- Carries a ceramic lift pin and pushes it up under a quartz ring with up to 100 N, or under a wafer with up to 22 N.
- Datum: front face of the bellows' end piece, forward positive.
- End piece: 1.5 mm thick with a 5.01 mm hole. The joint must be leak-tight, because everything ahead of it lies in vacuum.
- Carriage, behind the end piece: a reamed 5 mm bore, 15 mm deep. An M3 cone-point screw crosses it 10.5 mm behind the datum.
- Guide bush: 6.5 mm bore when warm, 36 to 49 mm ahead at the top of the stroke. The rod slides 28.5 mm through it.
- Tip: 78.5 mm ahead. It takes a 3 mm pin with a waist, caught by a canted-coil spring of 0.8 mm, 2 mm from the end.
- 400 a year, one in each lifter.

The rod works in an etch chamber's vacuum and is welded to the bellows, so it is 316 stainless, turned from bright bar and passivated.

Its 6.3 mm body steps down to a 4.99 mm tail. The step rests on the end piece, so thrust passes through that into the carriage and the tail only centres. Tail and body are ground in one holding to keep the tip in line with the bush.

The tail reaches 14 mm into the carriage. Its V-groove lies 0.1 mm nearer the datum than the set screw, so the cone draws the rod home, and the rod can be locked at any angle.

The socket is 3.1 mm wide and 14 mm deep. The gap round the pin lets air out of the hole. A groove 4.3 mm across holds the catch spring and leaves 1 mm of wall. The pin's thrust enters at the socket's floor, below the groove, where the full 31 mm² carry 100 N at 3 MPa.

The model, in CadQuery:

```python
"""Push rod. Its tail is welded through the bellows' end and pilots in the carriage. The lift pin that it takes is ceramic."""

import cadquery as cq

LEAD_IN = 0.4
EDGE = 0.3
SLIP = 0.01                                 # clearance of a ground pin in its reamed hole
SET_DRAW, VEE_FLOOR = 0.1, 0.4              # a cone's seat lies so far off its axis, and is drawn home by it
ROD_D, ROD_END_Y = 6.3, 206.5
TAIL_D, TAIL_LONG, TAIL_VEE, ROD_SCREW_Y = 5, 15.5, 0.8, 117.5  # the rod's pilot in the carriage
SOCKET_D, SOCKET_DEEP = 3.1, 14             # takes a 3 mm lift pin with a waist
CATCH_D = 4.3
CATCH_GROOVE = 0.9
CATCH_BACK = 2
END_THICK = 1.5
CARRIAGE_Y = (60.5, 126.5)
BELLOWS_Y = CARRIAGE_Y[1] + END_THICK


def half_section(points):
    """The section of a round piece, from (diameter, z) points."""
    return cq.Workplane("XZ").polyline([(d / 2, z) for d, z in points]).close()


def vee(d, z, deep):
    """The 90 degree groove in which a set screw's cone bears, in order of rising z."""
    return [(d, z - VEE_FLOOR / 2 - deep), (d - 2 * deep, z - VEE_FLOOR / 2), (d - 2 * deep, z + VEE_FLOOR / 2), (d, z + VEE_FLOOR / 2 + deep)]


ROD_LONG, TAIL_FIT_D = ROD_END_Y - BELLOWS_Y, TAIL_D - SLIP
TAIL_GROOVE = vee(TAIL_FIT_D, ROD_SCREW_Y + SET_DRAW - BELLOWS_Y, TAIL_VEE)

catch = ROD_LONG - CATCH_BACK
rod = half_section([
    (0, -TAIL_LONG), (TAIL_FIT_D - 2 * LEAD_IN, -TAIL_LONG), (TAIL_FIT_D, LEAD_IN - TAIL_LONG), *TAIL_GROOVE, (TAIL_FIT_D, 0),
    (ROD_D, 0), (ROD_D, ROD_LONG - EDGE), (ROD_D - 2 * EDGE, ROD_LONG),
    (SOCKET_D + 2 * EDGE, ROD_LONG), (SOCKET_D, ROD_LONG - EDGE),
    (SOCKET_D, catch + CATCH_GROOVE / 2), (CATCH_D, catch + CATCH_GROOVE / 2),
    (CATCH_D, catch - CATCH_GROOVE / 2), (SOCKET_D, catch - CATCH_GROOVE / 2),
    (SOCKET_D, ROD_LONG - SOCKET_DEEP), (0, ROD_LONG - SOCKET_DEEP - SOCKET_D * 0.18),
]).revolve(360, (0, 0, 0), (0, 1, 0))

result = rod
```
